Three of these blades on each of two impellers drive culture along the shaft of a 4 L bioreactor, so 1,800 are needed a year. Measured from the hub's centre, a 5 mm round stalk points straight out and ends at 23 mm; the blade's mid-plane contains the stalk's axis and tilts 35° from level, and the impeller must sweep 70 mm across, because the power it takes grows with the fifth power of that size. The hub is 22 mm across and 12 mm high, an air ring begins 34 mm below its centre, and the six blades share the motor's 0.5 N m at up to 1,250 rpm, in a liquid that is followed by detergent and 121 °C steam.

A flat blade gets its pitch from the way it is welded on, so it needs no bending: it is laser-cut from 1.5 mm 316L sheet.

The outline is part of a ring, from 17 to 35 mm radius over 155°. The outer arc gives the 70 mm sweep. The inner one passes at least 4.5 mm outside the hub's corners. Tilted by 35°, the blade reaches about 20 mm below the hub's centre, which leaves 14 mm to the air ring.

A notch 5.3 mm wide runs in from the inner edge to 23 mm. The stalk lies in it with 0.15 mm on each side and meets its end, so the notch places the blade along and across the stalk. On a round stalk the blade can still tilt and shift up or down, so a fixture sets its 35° and its height for the weld.

The liquid pushes square to the flat blade, so the lever round the shaft is the distance of the blade's centroid along the stalk, 19.5 mm. A sixth of 0.5 N m at 19.5 mm is 4.3 N level, or 4.3 / sin 35° = 7.5 N square to the blade. Half of that on each wing, 14 mm from the notch, bends the sheet with 3.7 x 14 / 6.75 = 8 MPa. The outline's four corners are rounded to 1.5 mm.

The model, in build123d:

```python
"""Blade."""

from build123d import *

BLADE_T = 1.5
BLADE_ARC = 155
BLADE_R, BLADE_INNER_R, BLADE_CORNER = 35, 17, 1.5
STALK_END_R = 23
NOTCH_W = 5.3

with BuildPart() as blade:
    with BuildSketch() as outline:
        with BuildLine():
            outer = CenterArc((0, 0), BLADE_R, -BLADE_ARC / 2, BLADE_ARC)
            inner = CenterArc((0, 0), BLADE_INNER_R, -BLADE_ARC / 2, BLADE_ARC)
            Line(outer @ 0, inner @ 0)
            Line(outer @ 1, inner @ 1)
        make_face()
        fillet(outline.vertices(), BLADE_CORNER)
        Rectangle(2 * STALK_END_R, NOTCH_W, mode=Mode.SUBTRACT)
    extrude(amount=BLADE_T / 2, both=True)

result = blade.part
```
